Cables reach the moving film carriage through a plastic drag chain, 50 mm wide. Please design the arm that carries the chain's moving end.

Measure along the carriage's side plate from the mast's centre, and outward from that plate's face. The plate has two M6 threads at 15 and 42 mm, on one level. The nut of a guide wheel sits at 85 mm, 10 mm above that level. It is 18 mm across flats, stands out 15 mm, and may be shifted by 1.5 mm either way. The chain's centre is at 150 mm and its outer surface 110 mm from the plate. Two M5 screws from inside the chain hold it, 13 mm either side of its centre and 5 mm above the M6 level.

The carriage travels 1,670 mm on a turning arm. Allow 50 N in any direction. 40 a year.

The bracket has to step outward by 110 mm and then run on to the chain, without touching the wheel's nut. A Z shape folded from one strip does both.

The strip is mild steel, 50 mm high and 5 mm thick. The first leg lies on the carriage's side and takes the two M6 screws. It turns outward at 66 mm, which leaves 7 mm to the nut's corner even when the wheel is shifted. The last leg runs to 175 mm, the chain's far edge, and its inner face touches the chain.

A side push of 50 N on the 110 mm step makes 5.5 N m. Over 50 x 5² / 6 = 208 mm³ that is 26 MPa. A slanting push is worse. From the outer M6 screw the chain's centre is 108 mm along and 110 mm outward, a lever of 154 mm, so 50 N makes 7.7 N m there. Beside the screw's hole, (50 - 6.6) x 5² / 6 = 181 mm³ is left, and the stress is 43 MPa. Mild steel yields at 235 MPa.

At 5 mm the plate also holds M5 threads of full length, so the chain needs no nuts behind it. Laser-cutting and two bends, with 6 mm inside radius, make the shape; the threads are tapped.

The model, in FreeCAD:

```python
"""Drag chain bracket.

x runs along the side plate from the mast's centre, and z up from the level of the M6 screws.
The plate's face is at y = -105, and outward is -y.
"""

import FreeCAD as App
import Part
from FreeCAD import Vector


def bend_radius(t):
    return t if t < 3 else t + 1


CLEAR = {3: 3.4, 4: 4.5, 5: 5.5, 6: 6.6, 8: 9, 10: 11, 12: 13.5}  # ISO 273 clearance holes
DRAG_X = 150
DRAG_Y = -47.5
DRAG_R = 75
DRAG_W = 50
DRAG_H = 35
DRAG_SCREWS = [(-13, -20), (13, -20)]
SIDE_Y = 95
SIDE_T = 10
BRACKET_SCREWS, BRACKET_H, BRACKET_T = [(15, 0), (42, 0)], 50, 5


def profile(points, height):
    """A polygon; a third number rounds that corner."""
    corners = [Vector(q[0], q[1], -height / 2) for q in points]
    face = Part.Face(Part.makePolygon(corners + corners[:1]))
    solid = face.extrude(Vector(0, 0, height))
    for x, y, r in (q for q in points if len(q) == 3):
        middle = Vector(x, y, 0)
        edges = [e for e in solid.Edges if e.CenterOfMass.distanceToPoint(middle) < 0.01]
        solid = solid.makeFillet(r, edges)
    return solid


def holes(d, points, start, depth):
    return [Part.makeCylinder(d / 2, depth, Vector(x, start, z), Vector(0, -1, 0)) for x, z in points]


near, far = -SIDE_Y - SIDE_T, DRAG_Y - 2 * DRAG_R - DRAG_H / 2
t, r = BRACKET_T, bend_radius(BRACKET_T)
end = DRAG_X + DRAG_W / 2

bracket = profile(
    [
        (0, near),
        (0, near - t),
        (66 - t, near - t, r),
        (66 - t, far - t, r + t),
        (end, far - t),
        (end, far),
        (66, far, r),
        (66, near, r + t),
    ],
    BRACKET_H,
)

depth = near - far + t + 2
screws = holes(CLEAR[6], BRACKET_SCREWS, near + 1, depth)
screws += holes(5, [(DRAG_X + x, z + BRACKET_H / 2) for x, z in DRAG_SCREWS], near + 1, depth)

result = bracket.cut(screws)
Part.show(result)
```
